- Job: close one long side of a rover's hull, roof the inner part of the wheels and carry the edge of a plastic deck.
- Datum: x from the rover's middle, z from the road, y outward from the frame's outer face.
- Frame: 25 mm rails at z = 77.5 and 396.5, 885 mm long, top at 409, M5 points at x = ±250 and ±400. The floor's underside is at 62.5.
- Drive modules bolt directly to the frame at x = ±335. Each is a body 152 wide and 180 high with ears 214 wide and 152 high, all centred at z = 186.
- Module covers: 231 wide and 206 high, centred on the modules and bolted on over them. Each has a foam gasket 6.5 mm wide under its rim, which seals on this wall and, past the wall's end, on the hull's end panel.
- Wheels: 330 mm, y = 17 to 171, rising 10 mm.
- Deck: rests at z = 409, with M5 screws at x = 0 and ±260, y = 75.
- Two servo drives of 0.4 kg, with M4 points at x = ±65, z = 143 and 287, under a light housing that stands on this wall.
- Cable openings: 30 mm at (±100, 345), 16 mm at (±385, 372).
- Spray and salt. 60 a year.

Since the drive modules bolt to the frame, this wall carries only a deck edge and two light servo drives with their housing. Sheet of 2 mm 5052 is enough; it bends and welds well and resists salt.

One bend makes both wall and ledge. The ledge turns outward at z = 409 and reaches y = 92, so the deck's screws at 75 have metal around them. Its underside at 407 stays clear of a wheel that rises to 340. The ledge's outer corners are cut off by 40 mm.

The laser cuts a cross-shaped window round each module, 1 mm clear of the ears at the sides. The ears reach almost to the wall's end, so the window is left open there. The module's cover closes it against spray: the window stays just inside the gasket, which lies on the sheet round it and, at the open end, on the end panel.

Screw holes to the frame are 6.5 mm for M5, because a welded frame is never exact. Deck and servo drives get holes for clinch nuts, as 2 mm is too thin to tap. The wall is symmetrical about its middle, so the same piece turned round fits the other side.

The part in FreeCAD (millimetres):

```python
"""Side wall. Its inner face lies at y = 0; the ledge at its top roofs the wheels and carries the deck."""

import math

import FreeCAD as App
import Part
from FreeCAD import Vector

FRAME_CLEAR = {5: 6.5, 6: 9, 8: 11}  # in the panels that lie on the welded frame
CLINCH = {4: (5.4, 7.9, 2), 5: (6.4, 8.7, 2), 6: (8.7, 11, 4)}  # hole, body, height
GROMMET_HOLE = 30
SMALL_GROMMET_HOLE = 16
SHEET = 2
BELLY_T = 2.5
WHEEL_R = 165
WHEELBASE = 670
TUBE = 25
FRAME_Y, FRAME_LOW, FRAME_TOP = 270, 65, 409
RAIL_ZS = (FRAME_LOW + TUBE / 2, FRAME_TOP - TUBE / 2)
MODULE_BOLT_X = 95
RAIL_END = WHEELBASE / 2 + MODULE_BOLT_X + TUBE / 2
WALL_SCREW_XS = (-400, -250, 250, 400)
HULL_LOW = FRAME_LOW - BELLY_T
LEDGE_Y, LEDGE_CORNER, DECK_SCREW_Y, DECK_SCREW_XS = 362, 40, 345, (-260, 0, 260)
GROMMET_AT = (100, 345)  # (x, z) on the side walls
SENSOR_CABLE_AT = (385, 372)
BRACKET_T = 4
BRACKET_YS = (-65, 107)
BRACKET_W = 152
BRACKET_EAR = 107
BRACKET_EAR_YS = (-55, 97)
EAR = 14
DRIVE_SIZE = (130, 100, 35)
DRIVE_AT = (65, 215)
SIDES = (-1, 1)


def drill(places, d, depth, direction):
    return [Part.makeCylinder(d / 2, depth, Vector(*p), direction) for p in places]


def window(x, z, width, height):
    """A block through the wall, centred on (x, z)."""
    return Part.makeBox(width, SHEET, height, Vector(x - width / 2, 0, z - height / 2))


def bent(low, top, end, thickness, radius):
    """The section of bent sheet that rises from low to top at y = 0 and then runs out to end."""
    outer = radius + thickness
    cy, cz = outer, top - outer
    k = math.sqrt(0.5)
    x = -RAIL_END
    a, b = Vector(x, 0, low), Vector(x, 0, cz)
    c, d = Vector(x, cy, top), Vector(x, end, top)
    e, f = Vector(x, end, top - thickness), Vector(x, cy, top - thickness)
    g, h = Vector(x, thickness, cz), Vector(x, thickness, low)
    edges = [
        Part.LineSegment(a, b),
        Part.Arc(b, Vector(x, cy - outer * k, cz + outer * k), c),
        Part.LineSegment(c, d),
        Part.LineSegment(d, e),
        Part.LineSegment(e, f),
        Part.Arc(f, Vector(x, cy - radius * k, cz + radius * k), g),
        Part.LineSegment(g, h),
        Part.LineSegment(h, a),
    ]
    return Part.Face(Part.Wire([edge.toShape() for edge in edges]))


def ears(size):
    return [(s * (size[0] + EAR) / 2, 0, 0) for s in SIDES]


WALL_SCREWS = [(x, z) for x in WALL_SCREW_XS for z in RAIL_ZS]
DRIVE_SCREWS = [(s * DRIVE_AT[0], DRIVE_AT[1] + dz) for s in SIDES for dz, _, _ in ears(DRIVE_SIZE)]

ledge = LEDGE_Y - FRAME_Y
wall = bent(HULL_LOW, FRAME_TOP, ledge, SHEET, SHEET).extrude(Vector(2 * RAIL_END, 0, 0))
corners = [e for e in wall.Edges if e.CenterOfMass.y > ledge - 0.01 and abs(e.Length - SHEET) < 0.01]
wall = wall.makeChamfer(LEDGE_CORNER, corners)

cuts = []
for s in SIDES:  # windows for the drive modules
    opening = window(s * WHEELBASE / 2, WHEEL_R + sum(BRACKET_YS) / 2,
                     BRACKET_W + 2, BRACKET_YS[1] - BRACKET_YS[0] + 2 * BRACKET_T + 12)
    cuts.append(opening.makeFillet(2, [e for e in opening.Edges if abs(e.Length - SHEET) < 0.01]))
    cuts.append(window(s * (RAIL_END + WHEELBASE / 2 - BRACKET_EAR) / 2, WHEEL_R + sum(BRACKET_EAR_YS) / 2,
                       RAIL_END - WHEELBASE / 2 + BRACKET_EAR + 2, BRACKET_EAR_YS[1] - BRACKET_EAR_YS[0] + 2))
for points, d in ((WALL_SCREWS, FRAME_CLEAR[5]), (DRIVE_SCREWS, CLINCH[4][0])):
    cuts += drill([(x, 0, z) for x, z in points], d, SHEET, Vector(0, 1, 0))
for (x, z), d in ((GROMMET_AT, GROMMET_HOLE), (SENSOR_CABLE_AT, SMALL_GROMMET_HOLE)):
    cuts += drill([(-x, 0, z), (x, 0, z)], d, SHEET, Vector(0, 1, 0))
cuts += drill([(x, DECK_SCREW_Y - FRAME_Y, FRAME_TOP) for x in DECK_SCREW_XS], CLINCH[5][0], SHEET, Vector(0, 0, -1))

for tool in cuts:
    wall = wall.cut(tool)

result = wall.removeSplitter()
Part.show(result)
```
